- The part is the fixed axle on which a robot's passive front wheel turns.
- It is held at one end only, in a printed plastic boss with an M4 brass thread, 8 mm deep. The boss's face is the datum.
- The wheel's brass bush has a 6 mm bore and is 19 mm long. It sits from 3.5 to 22.5 mm off the datum and needs about 0.3 mm of end play on each side.
- An M4 washer, 9 × 0.8 mm, and an M4 locking nut, 5 mm high, keep the wheel on.
- Worst load: 22 N across the axle at 13 mm from the datum.
- Slow turning, occasional splashes of saline; 2 a year.
- It must be possible to tighten it with a spanner while the wheel is off.

Saline and a running surface point to stainless steel; 303 turns easily. I start from 10 mm hexagon bar, so the spanner collar is simply left standing, 3.2 mm thick, and also spreads the load on the plastic boss.

The journal is 5.9 mm for 0.1 mm of play in the bush, and 19.6 long. The washer clamps against its end shoulder, not against the bush, so the nut can be tight while the wheel keeps 0.6 mm of end play in all.

Both ends are M4 studs, 8 mm long, with a relief 3 mm in diameter and 1.5 wide, so that collar and washer seat fully. The relief behind the collar is the weakest section. Ignoring the collar's support, 22 N × 14.5 mm / 2.65 mm³ = 120 MPa, about half of the steel's yield strength.

The model, in CadQuery:

```python
"""Axle. An M4 stud at each end, and a hexagon collar for the spanner; z = 0 is the collar's face that seats on the plastic boss."""

import math

import cadquery as cq

JOURNAL_D, JOURNAL_L, COLLAR_AF, COLLAR_L, STUD_D, STUD_L = 5.9, 19.6, 10, 3.2, 4, 8
RELIEF_D, RELIEF_W = 3, 1.5


def turned(*points):
    """The solid of an outline of (radius, z) points about the z axis."""
    return cq.Workplane("XZ").polyline(points).close().revolve(360, (0, 0, 0), (0, 1, 0))


def axle_half(*shoulders):
    """The outline from a stud's tip to the journal; shoulders are (radius, distance from the tip)."""
    stud, relief = STUD_D / 2, RELIEF_D / 2
    return [(0, 0), (stud - 0.5, 0), (stud, 0.5), (stud, STUD_L - RELIEF_W), (relief, STUD_L - RELIEF_W), (relief, STUD_L), *shoulders]


tip = COLLAR_L + JOURNAL_L + STUD_L
rear = axle_half((JOURNAL_D / 2, STUD_L))
front = axle_half((JOURNAL_D / 2 - 0.2, STUD_L), (JOURNAL_D / 2, STUD_L + 0.2))
axle = turned(*((r, s - STUD_L) for r, s in rear), *((r, tip - s) for r, s in reversed(front)))
collar = cq.Workplane("XY").polygon(6, COLLAR_AF / math.cos(math.pi / 6)).extrude(COLLAR_L)

result = axle.union(collar)
```
